At each end of a trainer's frame, a plate has to join the spine, a steel box tube 50 mm wide with 2 mm walls, to a cross foot 80 mm wide. Their tops are level. Measured inboard from the cross foot's centreline, the spine begins at 46 mm. Two M10 weld nuts with 12.4 mm collars sit on the centreline, 65 mm either side of the middle.

One plate must suit both ends. At the front, a 71 mm post socket is welded on top, centred 76 mm inboard, with a gusset behind it that ends at 168 mm. At the rear, the plate's end is butt-welded to the next plate at 180 mm. A user's steps rock the joint by about 115 Nm each way, and pulls on the post bend it fore and aft. The year's need is 8,000, and press dies pay from 5,000.

The plate has to be wide at the bolts and narrow on the spine. I make it 170 mm wide across the nuts and taper it to a 48 mm nose, 1 mm inside each face of the spine, so the post's load goes into the tube's side walls and not the middle of its thin top.

The nose runs to 180 mm. At the rear it meets the next plate there, and at the front it carries the gusset's whole length with 12 mm to spare. The plate's edge stays about 7 mm or more outside the socket, which leaves room for the weld.

It is 6 mm S355, three times the spine's wall and with half again the yield of S235. Two 12.5 mm holes locate the nuts by their collars. At 8,000 a year it earns a compound die, which blanks and pierces it in one stroke. It is coated with the frame.

The model, in CadQuery:

```python
"""Foot plate."""

import cadquery as cq

SIDES = -1, 1
BASE_W, PLATE_T, PLATE_BOLT_Y = 50, 6, 65
PLATE_NOSE = 180
END_HALF = BASE_W / 2 - 1

# points (x, y, corner radius)
PLATE_EDGE = [(-22, 85, 8), (22, 85, 8), (76, 46, 20), (130, END_HALF, 40), (PLATE_NOSE, END_HALF, 4)]

plate = (
    cq.Workplane("XY")
    .polyline([(x, -y) for x, y, _ in PLATE_EDGE] + [(x, y) for x, y, _ in reversed(PLATE_EDGE)])
    .close()
    .pushPoints([(0, s * PLATE_BOLT_Y) for s in SIDES])
    .circle(12.5 / 2)  # for the collars of weld nuts DIN 929 M10
    .extrude(PLATE_T)
)

for x, y, radius in PLATE_EDGE:
    for s in SIDES:
        corner = cq.selectors.NearestToPointSelector((x, s * y, PLATE_T / 2))
        plate = plate.edges("|Z").edges(corner).fillet(radius)

result = plate
```
